A transport robot's battery slides out sideways, and its cables have to cross the battery bay without lying on the pack. Design the piece that carries them.

Two upright steel walls, A and B, meet at a right angle. Seen from above, A runs to the left from their corner, and B toward you. Distances run from that corner, heights from the pack's top.
- The pack lies 0 to 275 mm along wall A and 35 to 265 mm along wall B. It slides out along A, away from B.
- Its clamp covers the pack's top from 250 mm along A outward, 3.1 mm high.
- M4 threads, all 18 mm up: in wall A at 132.5 and 222.5 mm, in wall B at 122 and 242 mm.
- Cable openings start 6 mm up: in wall A from 16 to 93 mm, in wall B from 14 to 90 mm.
- The ceiling is 40 mm up.
- Leads of up to 9 mm, 3 kg in all, climb from units beyond 280 mm along B, and some of up to 7 mm from the plug on the pack's outer end. They must be tied down and not chafe.
- 80 a year.

The pack must slide freely, so the sheet hangs from the two walls alone, 3 mm above the pack. It ends 247.5 mm from wall B, 2.5 mm short of the clamp.

I laser-cut and bend it from 2 mm aluminium: 3 kg of cable needs no more, and 80 a year pays for no tool. Two upright flanges take the M4 screws. Each stands clear of the cable opening in its wall, and the sheet's top face lies 5 mm up, just under both openings.

The edge where the leads climb is rolled down, so they bend over a radius and not over a cut edge. This lip hangs 10 mm beside the pack, parallel to its travel. The outer edge turns up, which keeps leads out of the pack's way. But the pack's own leads come in over this edge, and bare, its cut top, 9 mm above the sheet, could chafe them once they are tied down. So 260 mm of rubber edge trim for 2 mm sheet is pushed on along its top, after tumbling. The trim is at most 7 mm deep: it then sits on the straight part of the lip, above the bend, and stays at least 7 mm above the pack, clear of the 3.1 mm clamp. Twelve pairs of 3 × 8 mm slots take cable ties. The piece is tumbled to take the burr off every edge and slot.

CAD program (CadQuery, mm):

```python
"""Pack roof. Carries the leads across a battery bay, so that the pack slides out under them; they come up over its rolled-down edge.

The origin is the robot's: the walls' corner lies at x = -2.5, y = 187, and the pack's top at z = 166. Wall A runs toward -x, wall B toward -y.
"""

import math
import cadquery as cq

WEB_T = 5
BULK_Y = 187
DUCT_T, DUCT_LIP, TIE_SLOT, TIE_PITCH = 2, 7, (3, 8), 22  # cable trays, and their pairs of slots for ties
ROOF_X, ROOF_Y, ROOF_Z, ROOF_SCREW_Z = -250, -90, 169, 184  # over each pack
ROOF_SCREWS = ([-55, 65], [-135, -225])  # in wall B, by y; in wall A, by x
CLEARANCE = {3: 3.4, 4: 4.5, 5: 5.5, 6: 6.6, 8: 9, 10: 11}


def flange(a, b, t, side, length, corner=3):
    """A bend along the edge a to b of the roof, and its flange, to the left; side is 1 for up, -1 for down."""
    way = (b[0] - a[0], b[1] - a[1], 0)
    out = (-way[1], way[0], 0)
    axis_z = ROOF_Z + (2 * t if side > 0 else -t)
    c = math.sqrt(0.5)
    return (
        cq.Workplane(cq.Plane(origin=(a[0], a[1], axis_z), xDir=out, normal=way))
        .moveTo(0, -side * 2 * t)
        .threePointArc((2 * t * c, -side * 2 * t * c), (2 * t, 0))
        .lineTo(2 * t, side * length)
        .lineTo(t, side * length)
        .lineTo(t, 0)
        .threePointArc((t * c, -side * t * c), (0, -side * t))
        .close()
        .extrude(math.dist(a, b))
        .edges(cq.selectors.ParallelDirSelector(cq.Vector(*out)))
        .fillet(corner)
    )


t = DUCT_T
x0, x1, y0, y1 = ROOF_X + 2 * t, -WEB_T / 2 - 2 * t, ROOF_Y + 2 * t, BULK_Y - 2 * t

roof = (
    cq.Workplane("XY", origin=(x0, y0, ROOF_Z))
    .box(x1 - x0, y1 - y0, t, centered=False)
    .union(flange((x1 - 4, y0), (x0 + 4, y0), t, -1, DUCT_LIP))
    .union(flange((x0, y0 + 4), (x0, y1 - 4), t, 1, DUCT_LIP))  # rubber edge trim is pushed onto its top, under the pack's own leads
    .union(flange((x1, ROOF_SCREWS[0][1] + 15), (x1, ROOF_SCREWS[0][0] - 15), t, 1, 18))
    .union(flange((ROOF_SCREWS[1][1] - 15, y1), (ROOF_SCREWS[1][0] + 15, y1), t, 1, 18))
)

screws_b = (
    cq.Workplane("YZ", origin=(-WEB_T / 2 - t, 0, 0))
    .pushPoints([(y, ROOF_SCREW_Z) for y in ROOF_SCREWS[0]])
    .circle(CLEARANCE[4] / 2)
    .extrude(t)
)
screws_a = (
    cq.Workplane("XZ", origin=(0, BULK_Y, 0))
    .pushPoints([(x, ROOF_SCREW_Z) for x in ROOF_SCREWS[1]])
    .circle(CLEARANCE[4] / 2)
    .extrude(t)
)

tie_slots = (
    cq.Sketch()
    .push([(x + s * TIE_PITCH / 2, y) for x in (-35, -80, -125, -225) for y in (-55, 45, 145) for s in (-1, 1)])
    .rect(*TIE_SLOT)
    .reset()
    .vertices()
    .fillet(1.2)
    .reset()
)
ties = cq.Workplane("XY", origin=(0, 0, ROOF_Z)).placeSketch(tie_slots).extrude(t)

result = roof.cut(screws_b).cut(screws_a).cut(ties)
```
